- A reduction wheel in a servo's gear train, fixed to the pinion that drives the output.
- Datum: the end face of that pinion, measured along it.
- Its seat on the pinion: 12 stumps of module 0.5 teeth (25°, shift +0.3), turned to 6.4 mm, from 0 to 2.4 mm. The end face must stay free as a thrust face.
- Driven by a hardened pinion: 12 teeth, module 0.3, 25°, shift +0.3, at 0 to 2.9 mm, centres 9.0 mm. Reduction 4:1.
- A 7 mm shaft stands 11.1 mm from the axis.
- The output wheel's upper face is at 2.8 mm.
- At stall: 85 N on the teeth, 0.61 N m into the pinion. Up to 243 rpm, greased.
- 50,000 a year.

A reduction of 4:1 from 12 teeth makes 48. With a shift of −0.3 the wheel is 14.82 mm across and passes the shaft with 0.19 mm to spare.

The face is 2.3 mm, which leaves 0.1 mm of the pinion's end proud for thrust and 0.4 mm above the output wheel. On it, 85 / (2.3 × 0.3) = 123 MPa. Tooth form and notch raise that to about 400 MPa at the root. Free-cutting brass would yield, so the wheel is 42CrMo4, bought pre-hardened with a yield of about 750.

It is turned and reamed from bar, hobbed on its bore, then broached with 12 notches for the stumps. The notches are 0.02 mm tight on the flanks and 0.05 mm clear at the crests. The press therefore grips the flanks alone and hardly squeezes the pinion's own bore. The 5.5 mm bore between the notches clears the pinion's tooth roots.

CAD program (build123d, mm):

```python
"""Wheel 3. Its face at z = 0 lies 0.1 mm from the pinion's end face, and z runs on along the pinion."""

from math import acos, cos, degrees, pi, radians, sin, tan
from typing import NamedTuple
from build123d import *

class Gear(NamedTuple):
    module: float
    teeth: int
    shift: float
    face: float
    angle: float = 20
    backlash: float = 0.02  # taken off this gear's teeth

    @property
    def pitch_r(self):
        return self.module * self.teeth / 2

    @property
    def tip_r(self):
        return self.pitch_r + self.module * (1 + self.shift)

    @property
    def root_r(self):
        return self.pitch_r - self.module * (1.25 - self.shift)

    @property
    def base_r(self):
        return self.pitch_r * cos(radians(self.angle))

    def half_angle(self, r):
        """Half a tooth's thickness at a radius, in radians."""
        alpha, roll = radians(self.angle), acos(min(self.base_r / r, 1))
        thickness = self.module * (pi / 2 + 2 * self.shift * tan(alpha)) - self.backlash
        return thickness / (2 * self.pitch_r) + tan(alpha) - alpha - (tan(roll) - roll)


class Stub(NamedTuple):
    """A pinion's end, turned down to stumps of its teeth, and the bore of the wheel that is broached to take them."""
    gear: Gear
    d: float
    bore: float
    length: float


WHEEL_3 = Gear(0.3, 48, -0.3, 2.3, 25, 0.03)
PINION_3 = Gear(0.5, 12, 0.3, 5.35, 25, 0.01)
FLANK_PRESS, CREST_GAP = 0.02, 0.05  # a wheel grips its stub by the flanks alone, and so spares the bore
THRUST = 0.1
STUB_3 = Stub(PINION_3, 6.4, 5.5, WHEEL_3.face + THRUST)
SLIP = 0.01


def polar(r, angle):
    return r * cos(angle), r * sin(angle)


def toothed(plane, gear):
    """An involute outline with a tooth on +x."""
    tip_r, foot_r = gear.tip_r, max(gear.base_r, gear.root_r + 0.4 * gear.module)
    radii = [foot_r + (tip_r - foot_r) * (k / 4) ** 1.5 for k in range(5)]
    pitch, foot, tip = 2 * pi / gear.teeth, gear.half_angle(foot_r), degrees(gear.half_angle(tip_r))
    with BuildLine() as tooth:
        for side in (-1, 1):
            Spline([polar(r, side * gear.half_angle(r)) for r in radii])
        CenterArc((0, 0), tip_r, -tip, 2 * tip)
        ThreePointArc(polar(foot_r, foot), polar(gear.root_r, pitch / 2), polar(foot_r, pitch - foot))
    with BuildSketch(plane) as sketch:
        make_face([edge.rotate(Axis.Z, degrees(k * pitch)) for k in range(gear.teeth) for edge in tooth.edges()])
    return sketch.sketch


def stub_hole(stub):
    """The corners of the broached hole that takes a stub."""
    gear, inner, outer = stub.gear, stub.bore / 2 - SLIP, stub.d / 2 + CREST_GAP
    flank = [(r, gear.half_angle(r) - FLANK_PRESS / (2 * r)) for r in (inner, (inner + outer) / 2, outer)]
    tooth = [(r, -angle) for r, angle in flank] + flank[::-1]
    return [polar(r, 2 * pi * k / gear.teeth + angle) for k in range(gear.teeth) for r, angle in tooth]


gear = WHEEL_3
stub = STUB_3

with BuildPart() as part:
    extrude(toothed(Plane.XY, gear), gear.face)
    with BuildSketch():
        Circle(stub.bore / 2)
        Polygon(*stub_hole(stub), align=None)
    extrude(amount=gear.face, mode=Mode.SUBTRACT)

result = part.part
```
